Our nesting router gets moved by fork truck several times a year. I need the guide that takes one fork and passes the lift into the bed.

The forks are 120 mm wide, 40 mm thick and 1.8 m long, and go in across the machine until their tips are 65 mm in under the far sill. Above them lie the bed's two lengthwise sills: flat undersides 105 mm above the floor, inner faces 1,310 mm apart, outer faces 1,550 mm apart, outer corners rounded at 7.5 mm. Drivers are in a hurry, so the fork needs some play all round, and the guide must stay at least 30 mm off the floor.

The gantry is strapped in the middle for the lift, but allow up to 20 kN on one fork. Quantity: 400 a year.

A length of S235 box tube does the whole job: 160 x 60 x 5, sawn to 1,530 mm and welded under both sills.

Inside it measures 150 x 50, so the fork has 15 mm on each side and 10 mm in height. Outside, its 60 mm height leaves 45 mm to the floor.

The lift presses the tube's top wall straight up against the sills, so the welds only keep it in place. Each sill takes 10 kN over at least 120 x 55 mm, which is under 2 MPa.

The tube ends 10 mm short of the sills' outer faces. That is just inside their rounded corners, so the end welds lie on flat metal and nothing sticks out to be hit.

The model, in CadQuery:

```python
"""Fork pocket."""

import cadquery as cq

POST_Y = (655, 775)
SILL_Z = (105, 205)
FORK_W = 160
FORK_H = 60


def hollow(w, h, wall):
    """The section of a cold-formed box tube."""
    return (
        cq.Sketch()
        .rect(w, h)
        .vertices()
        .fillet(1.5 * wall)
        .reset()
        .face(cq.Sketch().rect(w - 2 * wall, h - 2 * wall).vertices().fillet(0.5 * wall), mode="s")
    )


pocket = (
    cq.Workplane("XZ", origin=(0, 0, SILL_Z[0] - FORK_H / 2))
    .placeSketch(hollow(FORK_W, FORK_H, 5))
    .extrude(POST_Y[1] - 10, both=True)
)

result = pocket
```
